- Sits in a wafer box's door. As the door shuts it must lift 25 wafers (0.775 thick, 1.25 N each) off their shelves and press each one rearward with 3 to 7 N, for months.
- Datum: centre of the door's inner face; x across, y up, z outward, away from the wafers.
- Wafers end at y -118 to 122, every 10 mm, front edges at z 2.5. They start with undersides 4.5 mm below those heights. The door may bow out by 1 mm.
- It lies in a channel 94 wide, 266 high, floor at z 19. Ribs every 30 mm have slots from x 43 to 46.5 on both sides.
- Stop ribs at x 9 to 11, both sides, reach z 5.1.
- A staple at each end has a window 13 wide, z -4.5 to -1.5, its near face at y 133 and -133.
- Touch only wafer edges. Washed at 60 °C; replaced between trips.
- 100,000 a year.

Each wafer needs its own spring, since one bar could not follow 25 edges and a bowed door. So this is a frame with 25 pairs of fingers, moulded in one piece of PC, which is clean and creeps little at low stress.

Each finger ends in a V seat 5 mm deep, crowned so that the rim meets no corner. The lower flank reaches 6.1 mm below the seat, 1.6 under the resting wafer, and scoops it up. Seats are 9 wide, which leaves 1 mm of steel between them.

Fingers taper from 2.1 mm at the root to 1.1. With 31 mm of length, the thick root counting most, each gives about 0.9 N/mm. The seats stand 4 mm into the wafer's place; less 1 mm of bow, a pair presses with 2 x 3 x 0.9 = 5.4 N. Near the door's ends, which hardly bow, it presses with 2 x 4 x 0.9 = 7.2 N, just over the 7 N allowed. The root there sees 3.6 x 31 / 6.5 = 17.2 MPa, too much against the 14 MPa or so that PC is usually allowed for long holding.

So the seats must move 0.8 mm outward, SEAT_Z to -0.8 and SEAT_BACK to 1.4. Bent by 3.2 mm, a pair near the ends then presses with 2 x 3.2 x 0.9 = 5.8 N and its roots see 2.88 x 31 / 6.5 = 13.7 MPa; with the full bow it still presses with 2 x 2.2 x 0.9 = 4 N. The stop ribs stay 0.5 mm behind the bent seats, as now.

The side rails are 17 mm deep and stand in the slots. A barbed tab 12 wide at each end snaps into its staple and lets go when pressed inward.

The part in CadQuery (millimetres):

```python
"""Retainer. A frame with a pair of tapered fingers for each wafer. They are bent by 4 less the door's bow, and press it with 5.4 to 7.2 N."""

import math

import cadquery as cq

DATUM = -166.5
DRAFT = 0.6
PLAY = 0.2
SLOTS, PITCH, FIRST_SEAT, LIFT = 25, 10, DATUM + 44, 4.5
DOOR_T = 22
DOOR_WALL = 3
CEILING = DOOR_T - DOOR_WALL
CHANNEL_Y = 133
HOOK_W = 12
RETAINER_X, RETAINER_Y, RETAINER_LIP_Z = (43, 46.5), (130, 132.5), 2
STAPLE_Z = -7
STAPLE_WINDOW_Z = (-4.5, -1.5)
FINGER_Y = (-6.5, 2.5)
FINGER_T = (1.1, 2.1)
FINGER_Z = 4
SEAT_X, SEAT_W, SEAT_Z, SEAT_BACK, SEAT_DEEP, SEAT_CROWN = 10, 9, -1.6, 0.6, 5, 25


def grown(sizes, by):
    return min(sizes) - by, max(sizes) + by


FINGER = [(SEAT_X + SEAT_W / 2 - 1, SEAT_BACK - FINGER_T[0] / 2, FINGER_T[0]), (RETAINER_X[0] - 1.5, FINGER_Z, FINGER_T[1]),
          (RETAINER_X[0] + 1, FINGER_Z, FINGER_T[1] + 1.7)]  # x and z of its middle line, and its thickness

(low, high), lip = grown(FINGER_Y, -0.4), SEAT_Z - SEAT_DEEP
middle = sum(FINGER_Y) / 2

# the V seat is crowned along the wafer's rim, and its long lower flank scoops the wafer off its shelves
seat = (
    cq.Workplane("YZ", origin=(SEAT_X, 0, 0))
    .polyline([(-PITCH, SEAT_BACK + 1), (-PITCH, lip), (low, lip), (0, SEAT_Z), (high, lip), (PITCH, lip), (PITCH, SEAT_BACK + 1)])
    .close()
    .revolve(360, (0, SEAT_Z + SEAT_CROWN), (1, SEAT_Z + SEAT_CROWN))
)
pad = (
    cq.Workplane("XY")
    .rect(SEAT_W, FINGER_Y[1] - FINGER_Y[0])
    .extrude(SEAT_BACK - lip + 1, taper=DRAFT)
    .rotate((0, 0, 0), (1, 0, 0), 180)
    .translate((SEAT_X, middle, SEAT_BACK))
)
blade = (
    cq.Workplane("XZ", origin=(0, middle, 0))
    .polyline([(x, z - t / 2) for x, z, t in FINGER] + [(x, z + t / 2) for x, z, t in reversed(FINGER)])
    .close()
    .extrude((high - low + 0.6) / 2, both=True)
)
finger = seat.intersect(pad).union(blade)
finger = finger.union(finger.mirror("YZ"))

retainer = cq.Workplane("XY")
for z in (CEILING, RETAINER_LIP_Z):
    rise = z - FINGER_Z
    lean = abs(rise) * math.tan(math.radians(DRAFT))
    base = cq.Sketch().rect(2 * RETAINER_X[1], 2 * RETAINER_Y[1]).vertices().fillet(3)
    rim = cq.Sketch().rect(2 * (RETAINER_X[1] - lean), 2 * (RETAINER_Y[1] - lean)).vertices().fillet(3 - lean)
    frame = (
        cq.Workplane("XY", origin=(0, 0, FINGER_Z))
        .placeSketch(base, rim.moved(cq.Location(cq.Vector(0, 0, rise))))
        .loft()
    )
    opening = (
        cq.Workplane("XY", origin=(0, 0, FINGER_Z))
        .rect(2 * RETAINER_X[0], 2 * RETAINER_Y[0])
        .workplane(offset=rise)
        .rect(2 * (RETAINER_X[0] + lean), 2 * (RETAINER_Y[0] + lean))
        .loft()
    )
    retainer = retainer.union(frame.cut(opening))

# a barbed tab on each end bar snaps into the door; pressed inward, it lets go
(a, b), catch = grown(RETAINER_Y, -0.1), STAPLE_WINDOW_Z[0] + PLAY / 2
tab = (
    cq.Workplane("YZ")
    .polyline([(a, FINGER_Z), (a + 0.4, STAPLE_Z - 3), (b - 0.1, STAPLE_Z - 3), (b, catch), (CHANNEL_Y + 0.8, catch),
               (CHANNEL_Y + 0.8, catch + 0.6), (b, 0), (b, FINGER_Z)])
    .close()
    .extrude(HOOK_W / 2, both=True)
)
retainer = retainer.union(tab).union(tab.mirror("XZ"))

# beads that set its height in the channel
beads = (
    cq.Workplane("XY", origin=(0, 0, FINGER_Z))
    .rarray(2 * RETAINER_X[0] - 6, 2 * (CHANNEL_Y - 1.1), 2, 2)
    .circle(1)
    .extrude(CEILING - 1 - FINGER_Z, taper=DRAFT)
)
retainer = retainer.union(beads)

fingers = (
    cq.Workplane("XY")
    .pushPoints([(0, FIRST_SEAT + LIFT + k * PITCH) for k in range(SLOTS)])
    .eachpoint(lambda loc: finger.val().moved(loc))
)
retainer = retainer.union(fingers)

result = retainer
```
